Two cells in a small vacuum are joined through a switch. This piece carries the first cell's spring and is the switch's fixed contact. Positions run from the body's centreline (negative on this side) and up from the deck.

- Spring: 4.8 mm outside, 0.5 mm wire, centred at −19.2, 8.15 up, soldered on; it presses with about 6 N.
- Moving contact: a flat blade that meets the back of this piece at −10.6, 8.15 up, with 0.9 N. When open, it stands 2.0 mm behind the back face, and at least 1.4 mm of gap must remain, before play and flex.
- The closed blade crosses this piece's plane near −8.5; stay outboard of that.
- Holder: a top-entry slit in ABS, 0.3 mm thick, 8.5 mm wide at 3.4 mm height, centred at −19.2, 13.2 mm high; its inboard rail is 4.2 mm high.
- 1.1 A running, 4 A at starting.
- Yearly need: 30,000.

One flat stamping does both jobs, so no wire runs between spring and switch. Nickel-plated DC01 steel, 0.3 mm thick, fills the slit, solders well and costs little.

The spring's bore is 4.8 − 2 × 0.5 = 3.8 mm. A drawn collar 3.7 mm across and 0.7 mm high centres it and gives the solder an edge to hold.

The 4 mm tail runs inboard above the low rail and stops at −8.9, clear of the closed blade. On its back an embossed pip, 0.4 mm high with a 1.2 mm crown, concentrates the 0.9 N on a small spot. It leaves 2.0 − 0.4 = 1.6 mm of open gap.

Barbs at 3.4 mm height stand 0.3 mm proud of the 8.2 mm foot and bite 0.15 mm a side, which keeps the piece down when a cell is pulled out.

The model, in FreeCAD:

```python
"""Series link. Carries the first cell's spring, and the pip on which the leaf links it to the second cell."""

import math

import FreeCAD as App
import Part
from FreeCAD import Vector

CELL_D = 14.3
CELL_Y = 19.2
CELL_Z = 1 + CELL_D / 2
STRIP = 0.3
PLATE_W, PLATE_H, BARB, BARB_Z = 8.2, 12.6, 0.3, 3.4
EYELET_H = 0.7
SPRING_D = 4.8
SPRING_WIRE = 0.5
SPRING_PLAY = 0.1
EYELET_HOLE = SPRING_D - 2 * SPRING_WIRE - SPRING_PLAY - STRIP
INNER = CELL_Y - PLATE_W / 2
TAIL_W, TAIL_END, TAIL_Y = 4, 8.9, 10.6  # a plate's tail carries its solder hole or its contact pip
PIP_D = 1.2
PIP_H = 0.4


def profile(points):
    """A closed outline; a third number rounds that corner."""
    corners = []
    for i, p in enumerate(points):
        at = Vector(p[0], p[1], 0)
        if len(p) == 2:
            corners.append([at])
            continue
        before, after = points[i - 1], points[(i + 1) % len(points)]
        a = (Vector(before[0], before[1], 0) - at).normalize()
        b = (Vector(after[0], after[1], 0) - at).normalize()
        half = a.getAngle(b) / 2
        setback = p[2] / math.tan(half)
        middle = (a + b).normalize() * (p[2] / math.sin(half) - p[2])
        corners.append([at + a * setback, at + middle, at + b * setback])

    edges = []
    for i, corner in enumerate(corners):
        edges.append(Part.LineSegment(corners[i - 1][-1], corner[0]).toShape())
        if len(corner) == 3:
            edges.append(Part.Arc(*corner).toShape())
    return Part.Face(Part.Wire(edges))


def plate_flat(side, low, high, end, corner=0.5):
    """A contact's outline, along the plate and up from the deck: a foot at side * CELL_Y whose barbs bite in the slit, and a tail toward the middle."""
    half = PLATE_W / 2
    edge = [(half, BARB_Z + 0.2), (half + BARB, BARB_Z), (half, BARB_Z - 1.4), (half, 0.5), (half - 0.5, 0)]
    foot = [(CELL_Y - y, z) for y, z in edge] + [(CELL_Y + y, z) for y, z in edge[::-1]] + [(CELL_Y + half, PLATE_H)]
    shoulder = [(INNER, PLATE_H), (INNER, high, 0.3)] if high < PLATE_H else []
    return [(side * p[0], *p[1:]) for p in [(INNER, low, 0.3), *foot, *shoulder, (end, high, corner), (end, low, corner)]][::side]


SPRING_FLAT = plate_flat(-1, CELL_Z - TAIL_W / 2, CELL_Z + TAIL_W / 2, TAIL_END)


def pip(x, y):
    """The switch's fixed contact, embossed toward the plate's back, and the hollow behind it."""
    boss = Part.makeCone(PIP_D / 2, PIP_D / 2 + PIP_H, PIP_H, Vector(x, y, -PIP_H))
    return boss, boss.translated(Vector(0, 0, STRIP))


def eyelet(x, y):
    """The drawn collar that carries a spring, and its bore."""
    collar = Part.makeCylinder((EYELET_HOLE + STRIP) / 2, STRIP + EYELET_H, Vector(x, y, 0))
    bore = Part.makeCylinder(EYELET_HOLE / 2, STRIP + EYELET_H, Vector(x, y, 0))
    return collar, bore


forms = [eyelet(-CELL_Y, CELL_Z), pip(-TAIL_Y, CELL_Z)]

plate = profile(SPRING_FLAT).extrude(Vector(0, 0, STRIP))
for raised, hollow in forms:
    plate = plate.fuse(raised).removeSplitter().cut(hollow)

result = plate.removeSplitter()
Part.show(result)
```
